A conical sheet guard round a machine's foot comes in two halves. Their upper corners are free at each seam and must be held in line.

What is there already, measured from the middle of the seam's width on the guard's inner face, 46 mm below the guard's upper edge:
- the sheet is 2 mm thick, leans in by 9.5° and has a radius of 407 mm square to its surface;
- the seam is 2 mm wide;
- each half has two 7 mm holes for M6 × 12 screws, 14 mm to the side of that point and 10 mm above and below it.

Only the outside can be reached once the second half is on. Cables move behind the guard, so nothing may stand more than 15 mm inside it. The joint carries no more than a push by hand. The guard is washed down now and then. There are two seams on each machine, so 2,000 joints a year.

With no access from behind, the threads have to be in the joining piece itself. A strap of 4 mm mild steel gives an M6 screw four turns, enough for a guard that is only pushed by hand, and needs no loose nuts.

It is cut by laser to 52 × 44 mm, which leaves about 12 mm from each hole's centre to the edges. Then it is pressed in a curved die, for it is too short to roll, to an outer radius of 403 mm, so that it lies against the sheet and does not pull the seam flat. The four holes are tapped right through in a jig, in the pattern of the guard's holes. The guard's 7 mm holes take up the small errors of bending.

Zinc plating protects it from washing. The screws end about 10 mm inside the sheet, short of the cables' limit.

The part in FreeCAD (millimetres):

```python
"""Seam strap, drawn where it sits on the machine: z runs up the guard's axis, and x out through the seam.

The brief's datum lies at x = 401.7, y = 0, z = 262. The guard is called shroud here.
"""

import math
import FreeCAD as App
import Part
from FreeCAD import Vector

Y = Vector(0, 1, 0)


def polar(radius, angle):
    return radius * math.cos(math.radians(angle)), radius * math.sin(math.radians(angle))


SHROUD_FOOT = (428, 105)
SHROUD_TOP = (394, 308)
SHROUD_PLAY = 0.07  # between strap and sheet, for a rolled cone is not quite round


def shroud_r(z):
    return SHROUD_FOOT[0] + (SHROUD_TOP[0] - SHROUD_FOOT[0]) * (z - SHROUD_FOOT[1]) / (SHROUD_TOP[1] - SHROUD_FOOT[1])


SHROUD_LEAN = math.degrees(math.atan(shroud_r(0) - shroud_r(1)))


def on_shroud(angle, z):
    """A point of the shroud's inner face, and the normal there."""
    return Vector(*polar(shroud_r(z), angle), z), Vector(*polar(1, angle), math.tan(math.radians(SHROUD_LEAN))).normalize()


STRAP_W, STRAP_H, STRAP_T, STRAP_Z, STRAP_PITCH, STRAP_SPREAD = 52, 44, 4, 262, 20, 2
STRAP_R = round(shroud_r(STRAP_Z) / math.cos(math.radians(SHROUD_LEAN))) - 4
SEAM_HOLES = [on_shroud(a, STRAP_Z + s * STRAP_PITCH / 2) for a in (STRAP_SPREAD, -STRAP_SPREAD) for s in (-1, 1)]


def across(radius, y):
    """A point of the strap's section at y, with the middle of its outer face at the origin."""
    return Vector(math.sqrt(radius**2 - y**2) - STRAP_R, y, -STRAP_H / 2)


half = STRAP_W / 2
inner_r = STRAP_R - STRAP_T
outer = [across(STRAP_R, y) for y in (-half, 0, half)]
inner = [across(inner_r, y) for y in (half, 0, -half)]
section = Part.Wire([
    Part.Arc(*outer).toShape(),
    Part.makeLine(outer[2], inner[0]),
    Part.Arc(*inner).toShape(),
    Part.makeLine(inner[2], outer[0]),
])
strap = Part.Face(section).extrude(Vector(0, 0, STRAP_H))

# x of the section goes out through the sheet, z up along it
at, out = on_shroud(0, STRAP_Z)
strap.Placement = App.Placement(at - out * SHROUD_PLAY, App.Rotation(Y, -SHROUD_LEAN))

# M6, threaded right through the strap
holes = [Part.makeCylinder(6 / 2, STRAP_T + 3, at + out, -out) for at, out in SEAM_HOLES]

result = strap.cut(holes)
Part.show(result)
```
